An optical port on a field instrument needs a dust cover that can't be lost. It comes off with 3 to 20 N, by gloved fingers, several times a day, outdoors from -10 to 50 °C.

It fits a plastic collar of 25.6 x 17.8 mm with 4 mm corners, tapering 0.6° per side and standing 7 mm above a ledge. Each long side has a bead 14 mm wide and 0.35 mm proud, 1.8 mm above the ledge. The ledge is 2 mm ahead of a panel 2 mm thick. The cover may reach 26 mm beyond the ledge.

For an anchor, the panel has a slot 4.4 mm high that ends 16.2 mm to the right of the port's axis. It is entered from a 15.2 mm high opening at the axis; later the collar's flange closes it out to 14 mm. Behind the panel there is room 4.6 mm wide and 9 mm high, centred at 14.9 mm. Make 1,500 a year.

A stretched rubber wall grips without a latch, so cap and tether are one EPDM moulding; EPDM stands sun, ozone and cold.

The hollow is 25.1 x 17.3 mm, 0.25 mm smaller than the collar on each side, and has the same 0.6° taper, so the grip is even over the depth. The beads add to it. A flared mouth leads the cap on. Behind the flare the wall is about 2 mm thick. The pull-off force depends on the rubber's hardness and must be tested.

The cap is 20.7 mm long. With 7 mm over the collar, nearly 14 mm is left for gloved fingers, inside the 26 mm allowed.

The tether is a strap 4 mm wide and 1 mm thick, moulded as a loop. It ends in a T, 3.6 mm in diameter and 8.5 mm long. The T passes upright through the opening, the strap slides along the slot, and the T is too long to come back through it.

The model, in OpenSCAD:

```openscad
// Dust cap. z = 0 is the mouth. The tether is moulded as the loop that it hangs in

$fn = 96;

PLATE_T = 2;
SHROUD_W = 25.6;
SHROUD_H = 17.8;
SHROUD_R = 4;
DRAFT = 0.6;
SHROUD_FLOOR = 2;
CAP_W = 29;
CAP_H = 21.5;
CAP_L = 20.7;
CAP_R = 5.5;
CAP_EDGE = 3;
CAP_DRAFT = 2;
CAP_RECESS = [14, 11, 0.3];
CAP_GRIP = 0.25;
CAP_LEAD = 0.6;
CAP_END = 2;
STRAP_W = 4;
STRAP_T = 1;
LUG_AT = 2.7;
LUG_L = 4;
LOOP = [[17, 5.2], [21, 9.2], [26, 10.7], [28.5, 7.2], [27, 3], [23.5, 0]]; // the tether's middle line, across and forward
ROOT_X = 14.9;
HEAD_D = 3.6;
HEAD_L = 8.5;
CAP_Y = -PLATE_T - SHROUD_FLOOR;
eps = 0.01;

lug = [CAP_W / 2 - 0.6, LUG_AT];
foot = [ROOT_X + 2 * STRAP_T, STRAP_T / 2 + 0.1 - SHROUD_FLOOR];
head = CAP_Y - HEAD_D / 2;

module rounded_rect(width, height, radius) {
    offset(r = radius)
        square([width - 2 * radius, height - 2 * radius], center = true);
}

// A rounded block that narrows upwards, with its top edge rounded by edge.
// below carries the walls on under z = 0.
module drafted_block(width, height, radius, length, draft, edge = 0, below = 0) {
    steps = 24;
    edge_x = radius - (length - edge) * tan(draft) - edge / cos(draft);
    top = edge > 0
        ? [for (i = [0 : steps])
            let (a = draft + (90 - draft) * i / steps)
            [edge_x + edge * cos(a), length - edge + edge * sin(a)]]
        : [[edge_x, length]];

    hull()
        for (x = [-1, 1], y = [-1, 1])
            translate([x * (width / 2 - radius), y * (height / 2 - radius), 0])
                rotate_extrude()
                    polygon(concat(
                        [[0, -below], [radius + below * tan(draft), -below]],
                        top,
                        [[0, length]]
                    ));
}

module cap_hollow() {
    drafted_block(SHROUD_W - 2 * CAP_GRIP, SHROUD_H - 2 * CAP_GRIP, SHROUD_R,
                  CAP_L - CAP_END, DRAFT, edge = CAP_END);
    // lead-in
    drafted_block(SHROUD_W + 2 * (CAP_LEAD - CAP_GRIP),
                  SHROUD_H + 2 * (CAP_LEAD - CAP_GRIP),
                  SHROUD_R + CAP_LEAD,
                  2 * CAP_LEAD, 35, below = eps);
}

function abs_sum(v) = abs(v.x) + abs(v.y);

// Velocities of a smooth cubic spline from point i on; h holds the chord
// lengths, d the chord slopes. The velocity before i is g - c * (the one at i).
function velocities(h, d, last, c, g, i = 1) =
    i == len(h) ? [last] :
    let (
        den = 2 * (h[i - 1] + h[i]) - h[i] * c,
        c_i = h[i - 1] / den,
        g_i = (3 * (h[i] * d[i - 1] + h[i - 1] * d[i]) - h[i] * g) / den,
        rest = velocities(h, d, last, c_i, g_i, i + 1)
    )
    concat([g_i - c_i * rest[0]], rest);

// Points along the two sides of the strap's loop, inner side first.
function loop_sides(points, start, end, steps = 24) =
    let (
        n = len(points) - 1,
        h = [for (i = [0 : n - 1]) norm(points[i + 1] - points[i])],
        d = [for (i = [0 : n - 1]) (points[i + 1] - points[i]) / h[i]],
        total = h * [for (i = h) 1],
        // both end speeds from the parabola through the first three points
        bend = (d[1] - d[0]) / (h[0] + h[1]),
        v_start = d[0] - bend * h[0],
        v_end = d[0] + bend * (2 * total - h[0]),
        first = start * abs_sum(v_start) / abs_sum(start),
        last = end * abs_sum(v_end) / abs_sum(end),
        v = concat([first], velocities(h, d, last, 0, first)),
        middle = [for (k = [0 : n * steps])
            let (
                i = min(floor(k / steps), n - 1),
                s = k / steps - i,
                a = h[i] * v[i],
                b = h[i] * v[i + 1],
                p = (1 + 2 * s) * (1 - s) * (1 - s) * points[i]
                    + s * (1 - s) * (1 - s) * a
                    + s * s * (3 - 2 * s) * points[i + 1]
                    + s * s * (s - 1) * b,
                t = 6 * s * (1 - s) * (points[i + 1] - points[i])
                    + (1 - s) * (1 - 3 * s) * a
                    + s * (3 * s - 2) * b
            )
            [p, [t.y, -t.x] / norm(t) * STRAP_T / 2]]
    )
    [[for (m = middle) m[0] + m[1]], [for (m = middle) m[0] - m[1]]];

function arc(centre, radius, from, to, steps = 24) =
    [for (i = [0 : steps])
        let (a = from + (to - from) * i / steps)
        centre + radius * [cos(a), sin(a)]];

module cap() {
    drafted_block(CAP_W, CAP_H, CAP_R, CAP_L, CAP_DRAFT, edge = CAP_EDGE);
}

module recess() {
    translate([0, 0, CAP_L - CAP_RECESS[2]])
        linear_extrude(CAP_RECESS[2] + eps)
            rounded_rect(CAP_RECESS[0], CAP_RECESS[1], 1);
}

// the loop, then the bend down to the head, with an inside radius of one thickness
module strap() {
    sides = loop_sides(concat([lug], LOOP, [foot]), [1, 1], [-1, 0]);
    inner = sides[0];
    outer = sides[1];
    bend = [ROOT_X + 1.5 * STRAP_T, foot[1] - 1.5 * STRAP_T];

    rotate([90, 0, 0])
        linear_extrude(STRAP_W, center = true)
            polygon(concat(
                inner,
                arc(bend, 2 * STRAP_T, 90, 180),
                [[ROOT_X - STRAP_T / 2, head], [ROOT_X + STRAP_T / 2, head]],
                arc(bend, STRAP_T, 180, 90),
                [for (i = [len(outer) - 1 : -1 : 0]) outer[i]]
            ));
}

module strap_lug() {
    translate([lug[0], 0, lug[1]])
        rotate([90, 0, 0])
            linear_extrude(STRAP_W, center = true)
                rounded_rect(3, LUG_L, 1);
}

module strap_head() {
    translate([ROOT_X, 0, head])
        rotate([90, 0, 0])
            cylinder(d = HEAD_D, h = HEAD_L, center = true);
}

difference() {
    union() {
        cap();
        strap_lug();
        strap();
        strap_head();
    }
    recess();
    cap_hollow();
}
```
